Each arm of a folding quadcopter is a closed case around its motor. This is the lower half; 400,000 a year. Datum: hinge axis at x 0, motor axis at z 0, rotor axis at x 43, in mm.

It turns on a 3.9 post and rests on a seat at z −4.6. The body stops its flanks 4.67 from the centre line. A spring nose bears on the hub at 5.3 radius, just below z 0. It stands 58° to one side of the arm's tail when open and about 60° to the other side when folded. The arm must click into both places.

The motor is 7 × 20, its face at x 36.7, with two 0.7 wires to the hub. A 7 × 0.6 O-ring round it at x 36.2 keeps it from turning, and its pinion, 4.1 across, stands in front of the face. A bush, 3 across with a 4 mm flange, seats at z −3.7 on the rotor axis, below a gear 8.8 across. Screws come down from the upper cover: 1.4 × 5 at x 10, and 1.2 × 4 at x 49.4.

A finger pushes sideways with 9 N at the rotor.

Split on the motor's axis, the case lets motor, gear and wires be laid in from above. ABS suits a moulded half that needs a stiff skin and holes for thread-forming screws.

The skin is 9.4 wide along the motor, which leaves 1.15 beside its 7.1 seat. It widens to 12.6 round the gear. The hub has a 4.1 bore for easy turning on the post.

The click comes from a cam on the hub's tail: radius 5.75 over 49.5° to each side, with ramps beyond. The spring nose rests past one end of it when the arm is open and past the other when it is folded, so it must climb the cam between them.

The bush is pressed into a seat 0.03 tight. Two 1.1 dowels at x 38.1, close to the gears, line up the covers. The screws bite in a boss at x 10 and another at the tip. Slots under the motor's ends let heat out.

The model, in CadQuery:

```python
"""Arm lower cover."""

import math
import cadquery as cq


def sin(degrees):
    return math.sin(math.radians(degrees))


def cos(degrees):
    return math.cos(math.radians(degrees))


def tan(degrees):
    return math.tan(math.radians(degrees))


DRAFT = 0.6  # ribs, posts and cores
REACH = 43
HUB_R, HUB_H, ROOT_HALF = 5.3, 4.6, 4.65  # the root hardly flares, so that the folded arm fits behind a flap on the body's side
HUB_BORE = 4.1
SLEEVE_D = 6
LOBE_R, LOBE_ANGLE, LOBE_RAMP, LOBE_H = 5.75, 49.5, 13, 0.9  # detent cam on the hub's tail
ARM_ROWS = ((1, ROOT_HALF, 4.5, 7), (4.5, ROOT_HALF, 4.5, 7), (8, ROOT_HALF, 4.6, 5.5), (12, 4.7, 4.7, 3.3),
            (16, 4.7, 4.7, 3), (21, 4.7, 4.7, 3), (26, 4.7, 4.7, 3), (30.5, 4.7, 4.7, 3),
            (34, 4.9, 4.8, 3), (37, 5.5, 4.9, 3.1), (40, 6.1, 5, 3.3), (REACH, 6.3, 5, 3.4))
MOTOR_D = 7
MOTOR_L = 20
MOTOR_FACE = 36.7
MOTOR_BACK = MOTOR_FACE - MOTOR_L
GRIP_AT = 36.2
GRIP_SQUEEZED = 0.47
SLOT_AT, SLOT_L, SLOT_W, SLOT_Y = (15.6, 32), 6, 1, 2.3
ROOT_SCREW = 10
ROOT_BOSS = 2.2
ROOT_WALL = 1.25
EAR = REACH + 6.4
EAR_BOSS_D = 2.8
EAR_BOSS_H = 2.8
DOWEL_X, DOWEL_Y, DOWEL_D, DOWEL_H = 38.1, 4, 1.1, 1.2
MODULE = 0.3
PINION_TEETH = 11
SHIFT = 0.3
PINION_TIP_R = MODULE * (PINION_TEETH / 2 + 1 + SHIFT)
BUSH_D = 3
BUSH_SEAT = -3.7
BUSH_TIGHT = 0.03
SMALL_PILOT = 1.1
POD_PILOT = 0.95


def post(x, y, root, tip, d, draft=DRAFT):
    """A round post or core pin along z, d across at its root."""
    height = abs(tip - root)
    cone = cq.Solid.makeCone(d / 2, d / 2 - height * tan(draft), height, cq.Vector(x, y, root), cq.Vector(0, 0, tip - root))
    return cq.Workplane(obj=cone)


def pin(x, y, z0, z1, d):
    """A short round without draft."""
    return cq.Workplane("XY", origin=(x, y, z0)).circle(d / 2).extrude(z1 - z0)


def turned(profile, x=0):
    """A body of revolution about the upright through x, from points (radius, z)."""
    return cq.Workplane("XZ", origin=(x, 0, 0)).polyline(profile).close().revolve(360, (0, 0), (0, 1))


def arm_outline(row, wall=0):
    """Points (y, z) down one side of the arm, from the parting to the bottom."""
    half, high, full = row[1] - wall, row[2] - wall, row[3]
    points = []
    for angle in range(0, 91, 15):
        r = (cos(angle) ** full + sin(angle) ** full) ** (-1 / full)
        points.append((round(half * r * cos(angle) * (1 - 0.03 * r * sin(angle)), 4), -high * r * sin(angle)))
    return points


def arm_section(row, wall=0):
    """Half of the arm's section, below the parting."""
    points = arm_outline(row, wall)
    return (
        cq.Workplane("YZ", origin=(row[0], 0, 0))
        .spline(points, tangents=[(-0.03, -1), (-1, 0)])
        .spline([(-y, z) for y, z in reversed(points)], tangents=[(-1, 0), (-0.03, 1)])
        .close()
        .val()
    )


def arm_loft(rows, wall=0):
    return cq.Workplane(obj=cq.Solid.makeLoft([arm_section(row, wall) for row in rows]))


def along_arm(start, stop, d):
    return cq.Workplane("YZ", origin=(start, 0, 0)).circle(d / 2).extrude(stop - start)


# wire way
room_end = MOTOR_BACK - 1.1
wire_way = (
    arm_loft(ARM_ROWS[:5], ROOT_WALL)
    .cut(cq.Workplane("XY").box(REACH - room_end, 12, 12, centered=(False, True, True)).translate((room_end, 0, 0)))
    .union(post(0, 0, 0, -3.1, 2 * (HUB_R - 1), draft=1))
    .cut(post(0, 0, -4, 1, SLEEVE_D + 0.05))
)

# arm skin with its round nose
nose = (
    cq.Workplane("YZ", origin=(REACH, 0, 0))
    .spline(arm_outline(ARM_ROWS[-1]), tangents=[(-0.03, -1), (-1, 0)])
    .lineTo(0, 0)
    .close()
    .revolve(180, (0, 0), (0, -1))
)
cover = arm_loft(ARM_ROWS).union(nose)

# hub and ear
lean = HUB_H * tan(1)
cover = (
    cover
    .union(turned([(0, 0), (HUB_R, 0), (HUB_R - lean, -HUB_H + 0.4), (HUB_R - lean - 0.4, -HUB_H), (0, -HUB_H)]))
    .union(post(EAR, 0, 0, -EAR_BOSS_H, EAR_BOSS_D, draft=1))
    .cut(wire_way)
)
mouth = HUB_BORE / 2
cover = cover.cut(turned([(0, 0), (mouth + 0.04, 0), (mouth, -HUB_H + 0.8), (mouth, -HUB_H - 1), (0, -HUB_H - 1)]))

# motor seat, gear room and bush seat
bush_r = (BUSH_D - BUSH_TIGHT) / 2
gear_room = [(4.85, 0), (4.75, -3.3), (4.1, BUSH_SEAT)]
cover = (
    cover
    .cut(along_arm(MOTOR_BACK - 2, MOTOR_BACK, 5.4))
    .cut(along_arm(MOTOR_BACK - 0.15, MOTOR_FACE + 0.05, MOTOR_D + 0.1))
    .cut(along_arm(GRIP_AT - 0.45, MOTOR_FACE + 0.05, MOTOR_D + 2 * GRIP_SQUEEZED))
    .cut(along_arm(MOTOR_FACE, REACH - 2, 2 * PINION_TIP_R + 0.8))
    .cut(turned([(0, 0), *gear_room, (BUSH_D / 2 + 0.2, BUSH_SEAT), (bush_r, BUSH_SEAT - 0.25), (bush_r, -7), (0, -7)], REACH))
)

# cooling slots
flare = 2 * 5 * tan(DRAFT)
slot = (
    cq.Workplane("XY", origin=(0, 0, -1.5))
    .slot2D(SLOT_L, SLOT_W)
    .workplane(offset=-5)
    .slot2D(SLOT_L + flare, SLOT_W + flare)
    .loft(ruled=True)
)
for x in SLOT_AT:
    for y in (-SLOT_Y, SLOT_Y):
        cover = cover.cut(slot.translate((x, y, 0)))

# screw posts and dowels
cover = (
    cover
    .union(post(ROOT_SCREW, 0, -4.1, ROOT_BOSS, 3.1))
    .cut(post(ROOT_SCREW, 0, ROOT_BOSS, -3.2, SMALL_PILOT, 0.5))
    .cut(post(EAR, 0, 0, -EAR_BOSS_H - 0.1, POD_PILOT, 0.5))
)
for y in (DOWEL_Y, -DOWEL_Y):
    cover = cover.union(pin(DOWEL_X, y, -0.1, DOWEL_H - 0.2, DOWEL_D))
    cover = cover.union(post(DOWEL_X, y, DOWEL_H - 0.2, DOWEL_H, DOWEL_D, draft=45))

# the detent cam
foot, top = [
    [(-r * cos(a), way * r * sin(a)) for way in (1, -1)]
    for r, a in ((HUB_R - 0.4, LOBE_ANGLE + LOBE_RAMP), (LOBE_R, LOBE_ANGLE))
]
cam = (
    cq.Workplane("XY")
    .moveTo(*top[0])
    .threePointArc((-LOBE_R, 0), top[1])
    .lineTo(*foot[1])
    .threePointArc((-HUB_R + 0.4, 0), foot[0])
    .close()
    .extrude(-LOBE_H)
)
cover = cover.union(cam)
cover = cover.cut(turned([(0, -HUB_H + 0.35), (HUB_BORE / 2 - 0.05, -HUB_H + 0.35), (HUB_BORE / 2 + 0.3, -HUB_H), (0, -HUB_H)]))

result = cover
```
